We need 400 pinions a year for the base drive of a robot arm. The pinion sits on a servo motor and turns a large wheel.

All lengths run from the motor's mounting face. The shaft is 32 mm, h6, and ends at 56 mm; its shoulder is at 4 mm. It has a key of 10 × 8 × 32 mm, centred at 30 mm, and an M8 thread in its end for a screw with a 4 mm disc. The wheel has 93 teeth of module 2.5, 20° pressure angle, between 34 and 56 mm, and its axis is 150 mm away.

The motor is fitted with the pinion already on it, through a 76 mm bore. The housing's floor is 71 mm from the face, but under the shaft's end the rim of the arm's reducer stands 1 mm higher, at 70 mm. Peak torque is 90 Nm, top speed 3,600 rpm, in grease. No pressing force may go through the motor's bearings. The robot places its tool to tenths of a millimetre, so play counts.

A centre distance of 150 mm at module 2.5 means 120 teeth in all, so the pinion has 27. Its tip diameter is 72.5 mm, which passes the 76 mm bore.

The teeth are 25 mm wide, from 32 to 57 mm, and cover the 22 mm wheel with a little over at each end. At 90 Nm they carry 90 / 0.03375 = 2,670 N, about 140 MPa at the root. That is easy for case-hardened 16MnCr5.

The bore slides onto the shaft, and nothing is pressed. A 52 mm hub reaches back to the shaft's shoulder. The front face stands 1 mm beyond the shaft's end, so the disc clamps the pinion and not the shaft. With disc and screw head the stack ends at 69 mm, 1 mm short of the reducer's rim.

The blank is turned, the keyway broached, the teeth hobbed. After hardening the bore is ground, and the flanks are ground from it to keep play at 0.05 module.

CAD program (build123d, mm):

```python
"""J1 pinion."""

import math
from dataclasses import dataclass, field
from build123d import *

HEAD = {3: (5.5, 2.5), 4: (7, 3), 5: (8.5, 4), 6: (10, 5), 8: (13, 6), 10: (16, 8), 12: (18, 10), 16: (24, 14), 20: (30, 17)}  # ISO 4762: across, key
KEY = {10: (3, 3, 14, 1.8, 1.4), 12: (4, 4, 14, 2.5, 1.8), 22: (6, 6, 32, 3.5, 2.8), 24: (8, 7, 32, 4, 3.3), 25: (5, 5, 16, 3, 2.3), 32: (10, 8, 32, 5, 3.3)}  # DIN 6885 by shaft (but for 25, whose key is smaller than the standard's): wide, high, long, deep in shaft and hub


def polar(r, angle, centre=(0, 0)):
    return centre[0] + r * math.cos(math.radians(angle)), centre[1] + r * math.sin(math.radians(angle))


def ring(r, count, first=0, centre=(0, 0)):
    return [polar(r, first + 360 * k / count, centre) for k in range(count)]


def broken(profile, size):
    """A turned section (r, z) with its square outer corners chamfered."""
    turn = sum(a[0] * b[1] - a[1] * b[0] for a, b in zip(profile, profile[1:] + profile[:1]))
    points = []
    for before, p, after in zip(profile[-1:] + profile, profile, profile[1:] + profile[:1]):
        a, b = Vector(before) - Vector(p), Vector(after) - Vector(p)
        c = min(size, math.floor(4 * min(a.length, b.length)) / 10)
        if c and p[0] and abs(a.dot(b)) < 1e-6 and b.cross(a).Z * turn > 0:
            points += [tuple(Vector(p) + way.normalized() * c)[:2] for way in (a, b)]
        else:
            points.append(p)
    return points


def turned(profile, lead=0.5):
    """The section (r, z) revolved about z, with lead-in chamfers."""
    with BuildPart() as body:
        with BuildSketch(Plane.XZ):
            with BuildLine():
                Polyline(*broken(profile, lead), close=True)
            make_face()
        revolve(axis=Axis.Z)
    return body.part


def cutters(features):
    return [cutter for feature in features.values() for cutter in feature.cutters()]


@dataclass(frozen=True)
class Motor:
    square: float
    pilot: float
    bolt_circle: float
    bolt: int
    flange: float
    shaft: int
    shaft_l: float
    end_screw: int
    stator_l: float
    brake_l: float
    encoder_l: float
    brake_d: float
    sockets: tuple  # power and encoder: diameter, plug
    socket_r: float

    def bolts(self, centre=(0, 0), turn=0):
        return ring(self.bolt_circle / 2, 4, 45 + turn, centre)

    def across_corners(self):
        """The frame's corners are cut back for the screws' heads."""
        return self.bolt_circle - HEAD[self.bolt][0] - 3


MAIN_MOTOR = Motor(174, 114.3, 200, 12, 18, 32, 56, 8, 150, 50, 40, 108, ((26, "M23 6"), (16, "M12 8")), 71)
J1_MODULE = 2.5
J1_PINION_Z = 27


def keyway(d):
    with BuildPart() as slot:
        Box(d / 2 + KEY[d][4], KEY[d][0], 1200, align=(Align.MIN, Align.CENTER, Align.CENTER))
    return slot.part


PRESSURE_ANGLE = math.radians(20)
BACKLASH = 0.05


@dataclass
class Spur:
    module: float
    teeth: int
    face: tuple  # from, to
    bore: float
    hub: tuple = None  # diameter and where it starts, below the teeth
    recess: tuple = None  # diameter and level of the face that the screws clamp, sunk or raised
    lip: tuple = None  # bore and level of a lip that shuts a bearing in
    cuts: dict = field(default_factory=dict)  # a bolted wheel's holes; the others are keyed

    def section(self):
        tip, (z0, z1) = self.module * (self.teeth / 2 + 1), self.face
        foot = [(self.bore / 2, self.hub[1]), (self.hub[0] / 2, self.hub[1]), (self.hub[0] / 2, z0)] if self.hub else [(self.bore / 2, z0)]
        if self.lip:
            foot = [(self.bore / 2, self.lip[1]), (self.lip[0] / 2, self.lip[1]), (self.lip[0] / 2, z0)]
        top = [(self.recess[0] / 2, z1), (self.recess[0] / 2, self.recess[1]), (self.bore / 2, self.recess[1])] if self.recess else [(self.bore / 2, z1)]
        return [*foot, (tip, z0), (tip, z1), *top]


J1_PINION = Spur(J1_MODULE, J1_PINION_Z, (32, 57), MAIN_MOTOR.shaft, (52, 4))


def half_tooth(module, teeth, r):
    """Half the angle of an involute tooth at radius r, in degrees."""
    def involute(angle):
        return math.tan(angle) - angle

    base = module * teeth / 2 * math.cos(PRESSURE_ANGLE)
    return math.degrees((math.pi / 2 - BACKLASH / 2) / teeth + involute(PRESSURE_ANGLE) - involute(math.acos(min(base / r, 1))))


def tooth_gaps(gear):
    pitch = gear.module * gear.teeth / 2
    root, tip = pitch - 1.25 * gear.module, pitch + gear.module + 0.1
    foot = max(root, pitch * math.cos(PRESSURE_ANGLE))
    radii = sorted({root, foot, (foot + pitch) / 2, pitch, (pitch + tip) / 2, tip})
    flanks = [[polar(r, 180 / gear.teeth + side * (180 / gear.teeth - half_tooth(gear.module, gear.teeth, r))) for r in radii] for side in (-1, 1)]
    with BuildPart() as gap:
        with BuildSketch(Plane.XY.offset(gear.face[0])):
            with BuildLine():
                for flank in flanks:
                    Spline(*flank)
                Line(flanks[0][0], flanks[1][0])
                Polyline(flanks[0][-1], polar(tip + 1, 180 / gear.teeth), flanks[1][-1])
            make_face()
        extrude(amount=gear.face[1] - gear.face[0])
    return [Rot(0, 0, 360 * k / gear.teeth) * gap.part for k in range(gear.teeth)]


gear = J1_PINION

with BuildPart() as wheel:
    add(turned(gear.section()))
    add(tooth_gaps(gear), mode=Mode.SUBTRACT)
    add(cutters(gear.cuts) or keyway(gear.bore), mode=Mode.SUBTRACT)

result = wheel.part
```
